A rover's wheel drive has a housing whose back face is open, and a cover must keep sand off the motor driver and its leads and stop a 26 mm shaft seal from creeping out. Measured from the axle's centre, the face has corners at (−35, −23) R8, (−35, 22) R10, (−26, 40) R4 and (27, 40) R4. At x = 27 it steps down, through an R9 hollow, to a nose that runs on between y = −23 and 23. The 15 mm axle turns at (0, 0). A 42 mm motor, in a 42.2 mm bore, stands out of the face at (38.75, 0). The steering column's 50 mm flange seats on the housing's top, at y = 40, and overhangs the back face by 6 mm. The pocket and channels to be covered all lie left of x = 28. M3 threads, 7 mm deep, are at (16, −17), (23, 30), (−24, 29) and (−14.5, −17). Four are needed a year.

The cover is flat and only keeps things in and out, so I cut it by laser from 2 mm 5052 sheet and anodise it. An M3 × 8 screw then has 6 mm left for the 7 mm thread.

It follows the housing's edge, but stops at x = 30. Everything to be covered ends at 28, and beyond that there is mostly motor. Where the motor stands out I cut a round bay of 42.6 mm, which clears it by 0.3 mm. One of the channels runs into the motor's bore, so this gap alone would let fine sand in to the leads. The cover therefore goes on with silicone flange sealant, and a bead of it fills the gap round the motor.

The axle's hole is 17 mm. That leaves 1 mm round the turning shaft, and the sheet still laps 4.5 mm over the seal all round, so the seal can't walk out. Between this hole and the bay a 9 mm bridge remains. The screw holes are 3.4 mm, so the cover finds its place on all four threads.

Under the column's flange the cover stops short of the housing's edge. The screw holes let the cover ride up by 0.2 mm, and a top edge at y = 40, level with the flange's seat, would then hold the flange off it. I put the edge at y = 39.5, which leaves 0.3 mm for errors in cutting and tapping.

The part in build123d (millimetres):

```python
"""Housing cover."""

import math
from collections import namedtuple
from functools import cache
from build123d import *

CUT = Mode.SUBTRACT
UP = (0, 0, 1)
DOWN = (0, 0, -1)
FRONT = Plane.XZ  # sketches in x and z, extruded along -y
PITCH = {3: 0.5, 4: 0.7, 5: 0.8, 6: 1.0, 8: 1.25}
CLEAR = {3: 3.4, 4: 4.5, 5: 5.5, 6: 6.6}
DRILL_POINT = 118
Holes = namedtuple("Holes", "kind d depth at along blind sink pitch", defaults=(DOWN, False, 0, 0))  # kind: drill, ream or tap
Turned = namedtuple("Turned", "outside inside", defaults=((),))  # chains of (diameter, z), z rising
Gear = namedtuple("Gear", "teeth start end bore blank")


def on_level(points, z):
    return [(p[0], p[1], z) for p in points]


def outline(corners, level=0, plane=Plane.XY):
    """A sketch through corners (x, y) or (x, y, radius)."""
    points, runs, edges = [Vector(*c[:2]) for c in corners], [], []
    for k, p in enumerate(points):
        a, b = (points[k - 1] - p).normalized(), (points[(k + 1) % len(points)] - p).normalized()
        r, half = (corners[k][2] if len(corners[k]) > 2 else 0), math.radians(a.get_angle(b)) / 2
        runs.append((p + a * (r / math.tan(half)), p + (a + b).normalized() * (r / math.sin(half) - r), p + b * (r / math.tan(half))) if r else (p, None, p))
    for (start, middle, end), following in zip(runs, runs[1:] + runs[:1]):
        if middle is not None:
            edges.append(Edge.make_three_point_arc(start, middle, end))
        if (following[0] - end).length > 1e-6:
            edges.append(Edge.make_line(end, following[0]))
    face = Face(Wire(edges))
    return plane.offset(level) * (face if face.normal_at().Z > 0 else -face)


def oblong(x0, x1, y0, y1, r=0, level=0, plane=Plane.XY):
    return outline([(x0, y0, r), (x1, y0, r), (x1, y1, r), (x0, y1, r)], level, plane)


def disc(d, level=0, at=(0, 0), plane=Plane.XY):
    return plane.offset(level) * Face(Wire.make_circle(d / 2, Plane((at[0], at[1], 0))))


def steps(start, *lands, edge=0.5, bore=False):
    """The chain of a stepped shaft or bore from lands (diameter, end); every proud corner is chamfered."""
    chain, out = [], -1 if bore else 1
    for k, (d, end) in enumerate(lands):
        for z, other, way in ((start, k - 1, 1), (end, k + 1, -1)):
            drop = out * (d - lands[other][0]) / 2 if 0 <= other < len(lands) else math.inf
            c = min(edge, drop, (end - start) / 3)
            chain += [(d - 2 * out * c, z), (d, z + way * c)][::way] if c > 0 else [(d, z)]
        start = end
    return [p for k, p in enumerate(chain) if not k or math.dist(p, chain[k - 1]) > 1e-6]


def core_of(holes):
    """Diameter and depth of the drill that goes ahead of a tap or reamer."""
    pitch = holes.pitch or PITCH.get(holes.d, 0)
    return {"tap": (round(holes.d - pitch + 0.01, 1), holes.depth + 2.5 * pitch), "ream": (round(holes.d - 0.2, 1), holes.depth + 1)}.get(holes.kind, (holes.d, holes.depth))


def drill(*patterns):
    """Cuts patterns of holes in the part being built; threads are plain, at their major diameter."""
    tools = []
    for h in patterns:
        core, deep = core_of(h)
        mouth = [(h.sink, -1), (h.sink, 0), (h.d, (h.sink - h.d) / 2)] if h.sink else [(h.d, -1)]
        step = [(core, h.depth), (core, deep)] if core < h.d else []
        end = [(h.d, h.depth), *step, (0, deep + core / 2 / math.tan(math.radians(DRILL_POINT / 2)))] if h.blind else [(h.d, h.depth + 0.5), (0, h.depth + 0.5)]
        tool = Solid.revolve(outline([(d / 2, z) for d, z in [(0, -1), *mouth, *end]], plane=FRONT), 360, Axis.Z)
        tools += [Plane(p, z_dir=h.along) * tool for p in h.at]
    add(tools, mode=CUT)


Ring = namedtuple("Ring", "d D w land", defaults=(0,))
B6002 = Ring(15, 32, 9, 20.4)
B6900 = Ring(10, 22, 6, 13.8)
MODULE = 1.25


def tip_d(teeth):
    return MODULE * (teeth + 2)


HOUSING_BACK = -19
HOUSING_TOP = 40
FAR_BEARING = 49
PINION_BEARING = 55.5
GEAR_FACE = 31
DRIVE_GEAR = Gear(44, 38, 48, B6002.d, Turned(steps(GEAR_FACE, (24, 38), (tip_d(44), 48), (B6002.land, FAR_BEARING), edge=0.3), steps(GEAR_FACE, (B6002.d, FAR_BEARING), edge=0.3, bore=True)))
DRIVE_PINION = Gear(18, 37.5, 48.5, B6900.d, Turned(steps(37.5, (tip_d(18), 48.5), (19, 55), (B6900.land + 0.2, PINION_BEARING), edge=0.3), steps(37.5, (B6900.d, PINION_BEARING), edge=0.3, bore=True)))
DRIVE_X = MODULE * (DRIVE_GEAR.teeth + DRIVE_PINION.teeth) / 2
DRIVE_HEAD = 42
DRIVE_BORE = DRIVE_HEAD + 0.2  # heat paste fills the gap: the housing and the column cool the motor
COLUMN_FLANGE = 50
NOSE_X = 61.5
NOSE_R = 22
HOUSING_OUTLINE = [(-35, -23, 8), (NOSE_X, -23, NOSE_R + 1), (NOSE_X, 23, NOSE_R + 1), (COLUMN_FLANGE / 2 + 2, 23, 9), (COLUMN_FLANGE / 2 + 2, HOUSING_TOP, 4), (-COLUMN_FLANGE / 2 - 1, HOUSING_TOP, 4), (-35, 22, 10)]
COVER_T, COVER_END, COVER_SCREWS = 2, 30, on_level([(16, -17), (23, 30), (-24, 29), (-14.5, -17)], HOUSING_BACK)
COVER_TOP = HOUSING_TOP - 0.5  # stays below the column's flange, whatever the play in the screw holes


@cache
def make_housing_cover():
    """Over the driver, the leads and the seal."""
    with BuildPart() as cover:
        extrude(outline([(x, min(y, COVER_TOP), r) for x, y, r in HOUSING_OUTLINE]), COVER_T)
        extrude(oblong(COVER_END, 2 * NOSE_X, -NOSE_X, NOSE_X), COVER_T, mode=CUT)
        extrude(disc(DRIVE_BORE + 0.4, at=(DRIVE_X, 0)), COVER_T, mode=CUT)  # a bead of flange sealant fills the gap round the motor
        drill(Holes("drill", B6002.d + 2, COVER_T, [(0, 0, 0)], UP), Holes("drill", CLEAR[3], COVER_T, on_level(COVER_SCREWS, 0), UP))
    return cover.part


result = make_housing_cover()
```
